The floor closes the underside of a small indoor robot's body, carries its battery and circuit board, and holds the two sides in line. 1,500 are needed a year.

Positions are from the floor's centre, x along the body and y across.

- Side panels stand on it, outer faces at y = ±66.5. Their flanges reach 12 mm inward and have M3 threads at (±61, ±59.5), ending 3.5 mm above the floor's top face. M3 x 6 screws come from below and must pass right through.
- The flanges also have free 3.2 mm holes at (±24, ±59.5), for locating the sides.
- End panels' lips begin at x = ±75.
- Battery: 56 x 69 x 19 mm, 150 g, centred at (−29, 0), removable, held against shocks in every direction.
- Board: M3 holes at (7.5, ±47.5) and (52.5, ±47.5), underside 6 mm above the floor's underside.
- Nothing may hang more than 5 mm below the floor.

This is a flat plate with light loads, so I laser-cut it from 2 mm 5052-H32 aluminium and powder coat it. At that thickness an M3 x 6 screw ends 0.5 mm beyond its thread.

The outline is 149 x 133 mm: flush with the sides, and 0.5 mm short of each lip. Four 3.4 mm holes take the screws.

Four 3 mm holes at (±24, ±59.5) take pressed-in studs that enter the flanges and locate both sides before any screw is in. Four 4.2 mm holes take pressed-in standoffs for the board. All eight seats are drilled and kept free of coat, so that the pressed parts grip metal.

Cable ties hold the battery. Two run along the body, through slots at y = ±20 just beyond the battery's ends. A third crosses it through slots at y = ±35.15, so it can't slide either way. The slots are 2.5 x 6 mm, for ties 4.8 mm wide. Where ties cross underneath they hang only 2.6 mm down.

CAD program (CadQuery, mm):

```python
"""Floor."""

import cadquery as cq

BODY_W = 133
SHEET = 2
M3 = 3
M3_CLEAR = 3.4
SCREW_Y = 59.5  # line of the body screws
DECK_SCREW_X = 61
DECK_L = 149
CORNER_R = 1
TIE_SLOT = (2.5, 6)
PILOT_X = 24  # two studs in the floor locate each side panel
CLINCH_HOLE_D = 4.2  # M3 self-clinching standoff
BOARD_X = 30
BOARD_HOLES = (45, 95)
BATTERY_L = 56
BATTERY_W = 69
BATTERY_X = -29
BATTERY_TIE = dict(w=4.8, t=1.3, head=(8, 7.9, 5.6))
TIE_SPAN = 40


def both(*points):
    """Each point, and its mirror image across the x axis."""
    return [(x, side * y) for x, y in points for side in (-1, 1)]


STANDOFFS = both(*[(BOARD_X + way * BOARD_HOLES[0] / 2, BOARD_HOLES[1] / 2) for way in (-1, 1)])
PILOTS = both((-PILOT_X, SCREW_Y), (PILOT_X, SCREW_Y))

# slots for the battery's ties: two along the body and one across
slots_along = (
    cq.Workplane("XY")
    .center(BATTERY_X, 0)
    .rarray(BATTERY_L + BATTERY_TIE["t"], TIE_SPAN, 2, 2)
    .rect(*TIE_SLOT)
    .extrude(SHEET)
    .edges("|Z")
    .fillet(CORNER_R / 2)
)
slots_across = (
    cq.Workplane("XY")
    .pushPoints(both((BATTERY_X, (BATTERY_W + BATTERY_TIE["t"]) / 2)))
    .rect(TIE_SLOT[1], TIE_SLOT[0])
    .extrude(SHEET)
    .edges("|Z")
    .fillet(CORNER_R / 2)
)

floor = (
    cq.Workplane("XY")
    .box(DECK_L, BODY_W, SHEET, centered=(True, True, False))
    .edges("|Z")
    .fillet(CORNER_R)
    .faces(">Z")
    .workplane(origin=(0, 0, SHEET))
    .tag("top")
    .rarray(2 * DECK_SCREW_X, 2 * SCREW_Y, 2, 2)
    .hole(M3_CLEAR)
    .workplaneFromTagged("top")
    .pushPoints(STANDOFFS)
    .hole(CLINCH_HOLE_D)
    .workplaneFromTagged("top")
    .pushPoints(PILOTS)
    .hole(M3)
    .cut(slots_along)
    .cut(slots_across)
)

result = floor
```
